Protect a small range sensor that stands on a rover's side arm and looks forward over dusty ground.

The sensor is 70 wide, 28 deep and 24 high. In its back, at mid-height, are two M3 threads, 25 mm to each side of its middle. In front two round lenses of 18 mm stand out 4 mm, 16 mm to each side and 1 mm above mid-height. It weighs 50 g. Its lead, 4 mm thick, leaves at the left end, seen from behind, toward the rover's body.

The side arm is a level 30 mm bar with a slot along its top, which takes M6 screws with 12 mm washers anywhere along it. The sensor is put in from above and must be replaceable without taking the housing off the bar; a separate flat lid will close the top. Knocks from passing people are likely. We make one.

Sensor and mounting screws have to share the floor, and both must be reached from above. So the screws stand beside the sensor, 46 mm to each side of the middle. Their washers clear it by 5 mm, and the housing becomes 122 long. It is 42 deep and 40 high.

One sintered PA12 box holds everything, with 2.5 mm walls for knocks and a 4 mm floor under the M6 washers.

The sensor lies against the back wall, on two M3 screws through 3.4 mm holes. A window 64 x 22 in the front frames both lenses, which stay 7.5 mm behind the outer face, out of the way of knocks. The window is open, so the lenses will need wiping.

Four 8 mm corner posts have pilot holes for the lid's 2.2 mm tapping screws. An 8 mm hole in the left end passes the lead.

CAD program (FreeCAD, mm):

```python
"""Sensor housing."""

import FreeCAD as App
import Part
from FreeCAD import Vector

CLEAR = {2.2: 2.5, 2.9: 3.2, 3: 3.4, 4: 4.5, 5: 5.5, 6: 6.6, 6.35: 6.8, 8: 9}  # clearance hole of each screw
PILOT = {2.2: 1.7, 2.9: 2.2}  # pilot hole of each tapping screw
BRACKET_T = 4
SENSOR_BOX = (122, 42, 40)
SENSOR_WALL = 2.5
SENSOR = (70, 28, 24)
SENSOR_SCREWS_X = (-46, 46)
X, Y, Z = Vector(1, 0, 0), Vector(0, 1, 0), Vector(0, 0, 1)


def block(x, y, z):
    """A box from low to high on each axis; one number is a width about 0."""
    (x0, x1), (y0, y1), (z0, z1) = [sorted(v) if isinstance(v, tuple) else (-v / 2, v / 2) for v in (x, y, z)]
    return Part.makeBox(x1 - x0, y1 - y0, z1 - z0, Vector(x0, y0, z0))


def cylinders(points, way, d, length):
    return [Part.makeCylinder(d / 2, length, Vector(*p), way) for p in points]


def corners_of(size, z=0.0):
    return [(sx * size[0] / 2, sy * size[1] / 2, z) for sx in (-1, 1) for sy in (-1, 1)]


SENSOR_LID_SCREWS = corners_of((SENSOR_BOX[0] - 9, SENSOR_BOX[1] - 9))
SENSOR_HOLES = [(x, -SENSOR_BOX[1] / 2, BRACKET_T + SENSOR[2] / 2) for x in (-25, 25)]

length, deep, high = SENSOR_BOX
housing = block(length, deep, (0, high))
housing = housing.makeFillet(2, [e for e in housing.Edges if abs(e.BoundBox.ZLength - high) < 0.01])
housing = housing.cut(block(length - 2 * SENSOR_WALL, deep - 2 * SENSOR_WALL, (BRACKET_T, high)))
housing = housing.fuse(cylinders(SENSOR_LID_SCREWS, Z, 8, high)).removeSplitter()

cuts = cylinders([(x, y, high) for x, y, _ in SENSOR_LID_SCREWS], Z * -1, PILOT[2.2], 8)
cuts.append(block(SENSOR[0] - 6, (0, deep), (BRACKET_T + 2, BRACKET_T + SENSOR[2])))  # window to the front
cuts += cylinders([(x, 0, 0) for x in SENSOR_SCREWS_X], Z, CLEAR[6], BRACKET_T)
cuts += cylinders(SENSOR_HOLES, Y, CLEAR[3], SENSOR_WALL)
cuts += cylinders([(-length / 2, 0, 16)], X, 8, SENSOR_WALL)
housing = housing.cut(cuts).removeSplitter()

result = housing
Part.show(result)
```
